When someone carries a robot vacuum's dust box to the bin, dirt mustn't fall back out of the inlet. Design the flap that shuts it. All sizes are from the flap's hinge axis.

The opening is 90 mm wide and lies 7.5 to 20 mm below the axis. The flap closes on a flat face 97 mm wide, which ends 3 mm below the axis. The face leans with the mould's draft: it is 0.48 mm in front of the axis at its foot and 0.7 mm at its top. Above it the box's wall is 1.8 mm in front of the axis. The box's floor is 23.5 mm below. Two forks, 48.1 to 49.9 mm either side of the middle, have slots 2.8 mm wide, open upward. A tray closes them 1.4 mm above the axis.

Air has to swing the flap inward by about 90 degrees. There the tray's underside is 4 mm above the axis, and a filter starts 24.2 mm behind it. Some 100 Pa should be enough to open it, and it must shut by itself when the air stops. 100,000 a year.

A spring would fight the suction, so the flap hangs and shuts by its own weight. It is a 1 mm sheet of PP, moulded with its hinge rod in one piece. PP is light and tough, and damp dirt doesn't stick to it much. It does charge, and so holds some fine dust, which wipes off.

The sheet reaches 22 mm below the axis and 47.6 mm to each side. It overlaps the opening by 2 mm below and 2.6 mm at the sides, clears the floor by 1.5 mm, and when open stays 2.2 mm short of the filter. The rod is 2.5 mm across and 102 mm long, drops into the slots from above and has 0.3 mm of play.

A rib 2.5 mm high runs along the inner face, 16 mm below the axis. It stiffens the sheet, and its weight on the inner side leans the flap on its seat.

The flap weighs 2.7 cm³ x 0.9 = 2.4 g. 100 Pa on the opening gives 0.11 N, several times its weight.

CAD program (build123d, mm):

```python
"""Inlet flap. Lies flat, hinged along y; it hangs toward +x."""

from build123d import *

DRAFT = 0.6
INLET_Y, INLET_Z = 45, (27, 39.5)
FLAP_Z = 47


def rect(x0, x1, y0, y1, r=0):
    with BuildSketch(mode=Mode.PRIVATE) as s:
        with Locations(((x0 + x1) / 2, (y0 + y1) / 2)):
            Rectangle(abs(x1 - x0), abs(y1 - y0))
        if r:
            fillet(s.vertices(), r)
    return s.sketch


def centred(length, width, r=0, at=(0, 0)):
    return rect(at[0] - length / 2, at[0] + length / 2, at[1] - width / 2, at[1] + width / 2, r)


def disc(d, *centres, bore=0):
    with BuildSketch(mode=Mode.PRIVATE) as s:
        with Locations(*(centres or [(0, 0)])):
            Circle(d / 2)
            if bore:
                Circle(bore / 2, mode=Mode.SUBTRACT)
    return s.sketch


def prism(outline, z0, z1, taper=DRAFT, on=Plane.XY):
    """The outline at z0, extruded to z1; it narrows on the way by the draft angle."""
    solids = []
    for face in outline.faces():
        solid = Solid.extrude(face.moved(Location((0, 0, z0))), (0, 0, z1 - z0))
        if taper:
            walls = [f for f in solid.faces() if abs(f.normal_at().Z) < 0.1]
            solid = solid.draft(walls, Plane((0, 0, z0), z_dir=(0, 0, z1 - z0)), taper)
        solids.append(solid.moved(on.location))
    return solids[0] if len(solids) == 1 else Compound(solids)


def pad(outline, z0, z1, taper=DRAFT, on=Plane.XY):
    add(prism(outline, z0, z1, taper, on).solids())


def plate(outline, z0, z1, on=Plane.XY):
    pad(outline, z0, z1, 0, on)


ACROSS = Plane.XZ  # sketch in x and z, extruded along -y

with BuildPart() as flap:
    plate(rect(0, FLAP_Z - INLET_Z[0] + 2, -INLET_Y - 2.6, INLET_Y + 2.6), -0.5, 0.5)
    plate(disc(2.5), -INLET_Y - 6, INLET_Y + 6, ACROSS)
    plate(centred(1, 2 * INLET_Y, at=(16, 0)), 0.5, 3)  # stiffens it, and its weight keeps it shut

result = flap.part
```
